On one side of a scissor lift, a plastic roller 32 mm across and 10 mm wide needs a track that carries and guides it. All lengths run from the first fixing, an M4 bolt down into a cross bar. The second M4 bolt is at 333.5 mm in the frame's end tube, whose outer face is at 341 mm, and another bar supports the track from below at 222 mm. The roller travels between 153 and 309 mm, with its axle 16 mm above the surface it rolls on, and presses with about 100 N at the heaviest load.

Two limit-switch holders, each 4 mm thick, lie against the side that faces the rover's middle. Each is held by two M2 x 6 screws, 5.5 mm above the track's underside, at 42 and 50 mm and at 179.1 and 187.1 mm. The rover works outdoors in spray; one track is needed a year.

A stock channel does both jobs, carrying and guiding, with nothing to machine but holes. I use 15 x 10 x 2 mm in 6063-T6, open side up. Its 11 mm inside leaves the roller 0.5 mm each side.

The worst place is the top of the lift, where the roller stands 156 mm along an unsupported 222 mm. There 100 N × 156 × 66 / 222 = 4.6 N m, and on a section modulus of about 88 mm³ that is 53 MPa, well within the alloy.

The channel is sawn to 348.5 mm, from 7.5 mm before the first bolt to the frame's end face. Both bolt holes are 4.5 mm, beyond the roller's travel, so their heads can lie inside the channel. The switch holders screw straight into M2 threads in the wall. Its 2 mm gives five turns, and a 6 mm screw through a 4 mm holder ends flush inside, clear of the roller.

CAD program (CadQuery, mm):

```python
"""Near track. x = 0 is the middle of the frame's length, so the first bolt lies at x = -116; the switch holders' side faces +y."""

import math
import cadquery as cq

CLEAR = {2: 2.4, 3: 3.4, 4: 4.5, 5: 5.5, 6: 6.6, 8: 8.5}
FRAME_L = 450
FRAME_TOP = 139
TUBE = 15
END_X = (FRAME_L - TUBE) / 2
BAR_W = 15
BAR_A_X = -116
ARM_L, PIVOT_RISE, PIVOT_GAP = 413, 18, 144
PIVOT_X, LOW_Z = -END_X, FRAME_TOP + PIVOT_RISE
HIGH_Z = LOW_Z + PIVOT_GAP
TRACK_W, TRACK_H, TRACK_WALL = 15, 10, 2
TRACK_START = BAR_A_X - BAR_W / 2
TRAY_T = 2
TRAY_UNDER = HIGH_Z + PIVOT_RISE
TRAY_FLOOR = TRAY_UNDER + TRAY_T
SEAT_HEIGHT = 500  # tray floor at the top of the lift


def roller_x(gap):
    """Where the rollers stand when the fixed pivots are that far apart."""
    return PIVOT_X + math.sqrt(ARM_L ** 2 - gap ** 2)


TOP_GAP = PIVOT_GAP + SEAT_HEIGHT - TRAY_FLOOR
TOP_X = roller_x(TOP_GAP)
SWITCH_CREST = 7
SWITCH_CAM, SWITCH_LEAD = 9.4, 3.8  # at the top: the arm's end above the switch's own two holes, and its centre before the crest of the switch's lever when it trips
TOP_SWITCH_X, TOP_SWITCH_Z = round(TOP_X - SWITCH_LEAD + SWITCH_CREST, 1), LOW_Z - BAR_W / 2 - SWITCH_CAM
LOW_SWITCH_X = -70  # at the bottom: under the inner arm, where that sinks 0.6 as far as the tray
CARRIER_SLOT_AT = (-24, 4.4)
CARRIER_PITCH = 8
CARRIER_HOLE_Z = TOP_SWITCH_Z + CARRIER_SLOT_AT[1] - FRAME_TOP
SIDES = (-1, 1)


def channel(start, holes):
    """Roller track along x up to the frame's end face, its back on z = 0, with holes (x, diameter) in its floor."""
    length = FRAME_L / 2 - start
    part = (
        cq.Workplane("XY", origin=(start, 0, 0))
        .box(length, TRACK_W, TRACK_H, centered=(False, True, False))
        .cut(
            cq.Workplane("XY", origin=(start, 0, TRACK_WALL))
            .box(length, TRACK_W - 2 * TRACK_WALL, TRACK_H, centered=(False, True, False))
        )
    )
    for x, d in holes:
        part = part.cut(cq.Workplane("XY").center(x, 0).circle(d / 2).extrude(TRACK_WALL))
    return part


LOWER_TRACK_HOLES = [(BAR_A_X, CLEAR[4]), (END_X, CLEAR[4])]
CARRIER_HOLES = [x + s * CARRIER_PITCH / 2 for x in (LOW_SWITCH_X, TOP_SWITCH_X - CARRIER_SLOT_AT[0]) for s in SIDES]

result = channel(TRACK_START, LOWER_TRACK_HOLES).cut(
    cq.Workplane("XZ", origin=(0, TRACK_W / 2, 0))
    .pushPoints([(x, CARRIER_HOLE_Z) for x in CARRIER_HOLES])  # M2 for the switch carriers
    .circle(2 / 2)
    .extrude(TRACK_WALL)
)
```
